We need the block that holds 48 screw-cap tubes in a shaker: body 10.5 to 10.8 mm, cap 13 mm, 45 mm long. It is chilled to -80 °C, dropped onto the machine by gloved hands and shaken at 55 g, so keep it light.

Datum is the centre of its underside. It stands on a 106 mm square platform. In the middle is a 12 mm hexagon, 10 mm high, with a 10 mm stud above it. A 6 mm pin stands at (37.5, 7.5) and passes right through. A clamp hub, 16 mm across, presses on the top face round the stud, 36 mm up, with 1,000 N. The clamp's foam underside then sits 11.8 mm above that face and should squeeze every cap by 1.2 mm. 300 a year.

HDPE stays tough at -80 °C and weighs little; the block comes to about 240 g. At this volume it is milled from plate.

Caps of 13 mm need a pitch of about 15. A 7 x 7 grid less the centre gives 48 wells and fits the 106 mm square with 2.4 mm of wall outside. The wells are 11.1 mm wide, still over 10.9 when frozen. At 32 mm deep they leave 13 mm of tube standing out, which gives the foam its 1.2 mm.

From room temperature to -80 °C the block shrinks about 0.57 mm at the pin, so the pin's hole is 7.25 mm. Frozen, it has 0.57 mm of play all round, and the stud's 10.5 mm bore adds 0.17 mm. A 15 mm recess, 11 mm deep, clears the hexagon. Both openings below have 2 mm lead-ins to find stud and pin.

The model, in CadQuery:

```python
"""Tube adapter."""

import cadquery as cq

WELL_D, WELL_H, WELL_PITCH, WELL_ROWS, LEAD_IN = 11.1, 32, 15, 7, 0.6
BLOCK_W, BLOCK_R, ADAPTER_H, FUNNEL_D, FUNNEL_H, FUNNEL = 106, 6, 36, 15, 11, 2
LOCATOR = (37.5, 7.5)
LOCATOR_ROOM = 7.25
CLEAR = {3: 3.4, 4: 4.5, 5: 5.5, 6: 6.6, 8: 8.2, 10: 10.5}
STEPS = [(i - (WELL_ROWS - 1) / 2) * WELL_PITCH for i in range(WELL_ROWS)]
WELLS = [(x, y) for x in STEPS for y in STEPS if (x, y) != (0, 0)]

adapter = (
    cq.Workplane("XY")
    .box(BLOCK_W, BLOCK_W, ADAPTER_H, centered=(True, True, False))
    .edges("|Z")
    .fillet(BLOCK_R)
    .faces(">Z")
    .workplane(origin=(0, 0, ADAPTER_H))
    .pushPoints(WELLS)
    .cskHole(WELL_D, WELL_D + 2 * LEAD_IN, 90, WELL_H)
    .faces(">Z")
    .workplane(origin=(0, 0, ADAPTER_H))
    .hole(CLEAR[10])
    .faces("<Z")
    .workplane(origin=(*LOCATOR, 0))
    .cskHole(LOCATOR_ROOM, LOCATOR_ROOM + 2 * FUNNEL, 90)
    .faces("<Z")
    .workplane(origin=(0, 0, 0))
    .cskHole(FUNNEL_D, FUNNEL_D + 2 * FUNNEL, 90, FUNNEL_H)  # clears the stud's hexagon
)

funnel_roof = (
    cq.Workplane("XZ")
    .moveTo(0, FUNNEL_H)
    .lineTo(FUNNEL_D / 2, FUNNEL_H)
    .lineTo(0, FUNNEL_H + 0.3 * FUNNEL_D)
    .close()
    .revolve(360, (0, 0), (0, 1))
)

result = adapter.cut(funnel_roof)
```
